At each end of a driverless vehicle, people stop it by hand and start it with a foot. This part carries both buttons.

Datum: vehicle centre line, floor level; x across, z up.
- Two 22 mm controls to IEC 60947-5-1 at x ±75, z 85. They must not turn. They clamp at most 6 mm, and the stop button has a 0.8 mm legend plate under it.
- Two 25 mm square posts behind, centred at x ±110.5, from z 22 to 135, with M6 threads at z 42 and 104.
- The gap between neighbouring tubes is 246 mm wide.
- The body's skins lie flat on the front face. They are held by M6 screws at x 0, z 33 and 101, and M5 screws at x 57 and 107, z 124.
- A kick of 500 N on a button.
- 200 a year.

The controls set the thickness: 6 mm less the 0.8 mm legend leaves 5.2 mm, so I use 5 mm steel. It is also thick enough to tap for the skins' M5 and M6 screws, so no loose nuts are needed behind it.

A 500 N kick acts 35.5 mm from the nearer post and gives 500 × 35.5 × 185.5 / 221 = 14.9 N m. Through the button's hole 89 mm of the height remains, and the stress is 40 MPa. S235 is ample.

The plate is laser cut to 245 × 113 mm, which leaves 0.5 mm at each side of the gap. Each 22.5 mm hole has a 3.2 mm notch that keeps its control from turning. Four countersunk M6 screws hold the plate to the posts, since the skins must lie flat over them. Their countersinks are 3.4 mm deep and stay within the plate.

The part in CadQuery (millimetres):

```python
"""Control plate, drawn flat: x runs across, y is the height above the floor, and z runs from the front face at 0 into the vehicle."""

import cadquery as cq

BOTH = (1, -1)
CLEAR = {3: 3.4, 4: 4.5, 5: 5.5, 6: 6.6, 8: 9, 10: 11, 12: 13.5}
SUNK_HEAD = {4: (8.96, 2.5), 6: (13.44, 4), 8: (17.92, 5)}  # ISO 10642
TUBE = 25
FRAME_Z0 = 22
SEAM_Z = (33, 101, 212)
BUTTON_X = 75
BUTTON_Z = 85
BUTTON_HOLE = 22.5
BUTTON_NOTCH = (3.2, 13)  # keeps them from turning: width, and height over the hole's centre
KICK_SCREWS = ((57, 124), (107, 124))
CONTROL_X, CONTROL_Z1, CONTROL_T, CONTROL_SCREW_Z = 123, 135, 5, (42, 104)
NOSE_POST_X = CONTROL_X - TUBE / 2

CONTROL_SCREWS = [(a * NOSE_POST_X, z) for a in BOTH for z in CONTROL_SCREW_Z]


def control_blank():
    return (
        cq.Workplane("XY", origin=(0, (FRAME_Z0 + CONTROL_Z1) / 2, 0))
        .box(2 * CONTROL_X - 1, CONTROL_Z1 - FRAME_Z0, CONTROL_T, centered=(True, True, False))
        .edges("|Z")
        .fillet(3)
        .faces(">Z")
        .workplane(origin=(0, 0, 0))
        .pushPoints([(a * BUTTON_X, BUTTON_Z) for a in BOTH])
        .hole(BUTTON_HOLE)
        .faces(">Z")
        .workplane(origin=(0, 0, 0))
        .pushPoints([(a * BUTTON_X, BUTTON_Z + BUTTON_NOTCH[1] / 2) for a in BOTH])
        .rect(*BUTTON_NOTCH)
        .cutThruAll()
    )


result = (
    control_blank()
    # tapped holes, M6 and M5
    .faces(">Z")
    .workplane(origin=(0, 0, 0))
    .pushPoints([(0, z) for z in SEAM_Z[:2]])
    .hole(6)
    .faces(">Z")
    .workplane(origin=(0, 0, 0))
    .pushPoints(KICK_SCREWS)
    .hole(5)
    # countersunk from the front face, where the workplane's y points down
    .faces("<Z")
    .workplane(origin=(0, 0, 0))
    .pushPoints([(x, -z) for x, z in CONTROL_SCREWS])
    .cskHole(CLEAR[6], SUNK_HEAD[6][0], 90)
)
```
